Where the outer panel of a drone's right wing meets the inner one, a plate on top belongs to the outer panel and slides over the inner as the panel is pushed on. One screw through it then locks the panel.

Datum: joint plane, leading edge and flat underside; x outward, y forward, h up, in mm. The upper surface is 31.5 high at y −42, 34 at −72, 33 at −124 and 18 at −223. That holds at the joint and on the inner panel; the outer one tapers, and 25 outboard its surface lies 0.1 lower at the front and 0.5 lower at the rear. The plate is glued to the outer panel. Two M3 threaded posts stand in the joint plane: at y −51 with its top at h 30, and at y −183 with its top at h 25. The lock post is 8 in diameter, at x −15, y −124, its top at h 33, threaded M4. The lock screw's head is 7.6 in diameter.

Tubes carry the lift. This plate holds the panel against sliding off, about 40 N in a hard landing, and keeps the surfaces level. It lives outdoors. We need 1,000 a year.

The plate has to follow a curved surface and carry three screw seats, at 1,000 a year: an injection moulding in weatherproof ASA. The mould's parting follows the wing's curve.

It is 1.5 mm thick at the front and 1.75 mm at the rear, 50 mm wide and 181 mm long, so 25 mm lies on each panel. The outer panel tapers away from it, and glue fills the gap, which grows to 0.5 mm at the outer rear corner. At the two M3 posts, bosses of 10 mm diameter reach down to the posts' tops. The screws' heads sit in recesses with 1.8 mm of plastic under them, so they clamp on metal and not on foam. Below the plate the bosses widen upward by 1°, to leave the lower mould half. The rear boss stands up to 2 mm above the plate, where the same slope would be an undercut of 0.04 mm in the upper mould half. So above the plate it narrows upward by 1° instead, to 10.2 mm at its top.

The lock post stands slightly above the surface. A 9 mm wide channel in the underside, open at the inboard edge, lets the plate slide over it and then seats on its top at 33 mm. Above it an 11 mm pad takes the screw head, with 2.4 mm of plastic between. At 40 N the 4 mm screw bears 40 / (4 × 2.4) = 4 MPa.

The inboard edge is relieved by 0.5 to 0.6 mm over 3 mm, so that it rides up onto the inner panel and doesn't dig into its foam.

The part in CadQuery (millimetres):

```python
"""Joint plate right, drawn in its place on the aircraft: the joint plane is at x = 353, the leading edge at y = 0 and the wing's flat underside at z = 132."""

import math
import cadquery as cq

DRAFT = 1
M3_CLEAR = 3.4
SKIN = 1.8
SHEET = 3
WING_Z = 132
ROOT_CHORD = 288
NOSE_H, EDGE_T, CROWN, FLAT_FROM, CHORD_SLOPE = 10, 3, 0.24, 0.07, 0.033
JOINT_X = 353
JOINT_W = 50
JOINT_PLATE_Y = (-223, -42)
JOINT_POSTS, JOINT_BOSS_D = [(-51, 30), (-183, 25)], 10  # y, length
LOCK_POST_AT = (338, -124)
LOCK_POST_D = 8
LOCK_POST_L = 30
LOCK_PAD_H = 35.4
JOINT_LEAD_IN = (3, 0.6)  # length and rise, on the plate's inboard edge


def foil(x, chord=ROOT_CHORD, lead=0, crown=CROWN * ROOT_CHORD, grow=0):
    """The wing's section at x, from y = lead back to y = -chord, grown all round by up to grow."""
    nose, run = NOSE_H + CHORD_SLOPE * lead, chord + lead
    front, heel = (lead + grow, nose), (lead - FLAT_FROM * run, -grow)
    upper, lower = (-chord - grow, EDGE_T + 0.8 * grow), (-chord - grow, -grow)
    return (
        cq.Workplane("YZ", origin=(x, 0, WING_Z))
        .moveTo(*front)
        .bezier(
            [
                (lead + grow, nose + crown / 3 + grow),
                (lead - run / 3, (2 * nose + 2 * crown + EDGE_T) / 3 + grow),
                upper,
            ],
            includeCurrent=True,
        )
        .lineTo(*lower)
        .lineTo(*heel)
        .bezier([(lead + grow, -grow), front], includeCurrent=True)
        .wire()
        .val()
    )


def panel(x0, x1, grow=0, flare=0):
    """A length of the root section, which opens toward x1 by the angle flare."""
    more = abs(x1 - x0) * math.tan(math.radians(flare))
    sections = [foil(x0, grow=grow), foil(x1, grow=grow + more)]
    return cq.Workplane(obj=cq.Solid.makeLoft(sections, True))


def pad(height, at, size, amount, corner=3):
    """A rectangle with round corners, raised from a height above the wing's underside."""
    return (
        cq.Workplane("XY", origin=(*at, WING_Z + height))
        .rect(*size)
        .extrude(amount)
        .edges("|Z")
        .fillet(corner)
    )


def boss(height, at, d, amount, taper=0):
    """A round boss or bore, raised from a height above the wing's underside."""
    return (
        cq.Workplane("XY", origin=(*at, WING_Z + height))
        .circle(d / 2)
        .extrude(amount, taper=taper)
    )


def make_joint_plate_right():
    edge, (run, rise) = JOINT_X - JOINT_W / 2, JOINT_LEAD_IN
    rear_y, rear_length = JOINT_POSTS[1]
    plate = (
        panel(JOINT_X - JOINT_W, JOINT_X + JOINT_W, SKIN)
        # the rear boss above the plate: it encloses the lower boss's top and narrows upward, to leave the upper mould half
        .union(boss(rear_length + 3.6, (JOINT_X, rear_y), JOINT_BOSS_D + 0.2, -3.6, -DRAFT))
        .cut(panel(JOINT_X - 2 * JOINT_W, JOINT_X + 2 * JOINT_W))
        .intersect(
            pad(
                NOSE_H,
                (JOINT_X, sum(JOINT_PLATE_Y) / 2),
                (JOINT_W, JOINT_PLATE_Y[1] - JOINT_PLATE_Y[0]),
                40,
            )
        )
    )
    for y, length in JOINT_POSTS:
        plate = (
            plate.union(boss(length, (JOINT_X, y), JOINT_BOSS_D, 3.6, -DRAFT))
            .cut(boss(length + SKIN, (JOINT_X, y), 6.4, 6, -DRAFT))
            .cut(boss(0, (JOINT_X, y), M3_CLEAR, 40))
        )
    seat = (2 * (LOCK_POST_AT[0] - edge) + LOCK_POST_D + 1, LOCK_POST_D + 1)
    return (
        plate.union(boss(LOCK_PAD_H, LOCK_POST_AT, 11, -1.9, -DRAFT))
        .cut(boss(0, LOCK_POST_AT, 4.5, 40))
        .cut(pad(SHEET + LOCK_POST_L, (edge, LOCK_POST_AT[1]), seat, -3))  # seats on the post
        .cut(panel(edge + run + 1, edge - 1, -rise / run, math.degrees(math.atan(rise / run))))
    )


result = make_joint_plate_right()
```
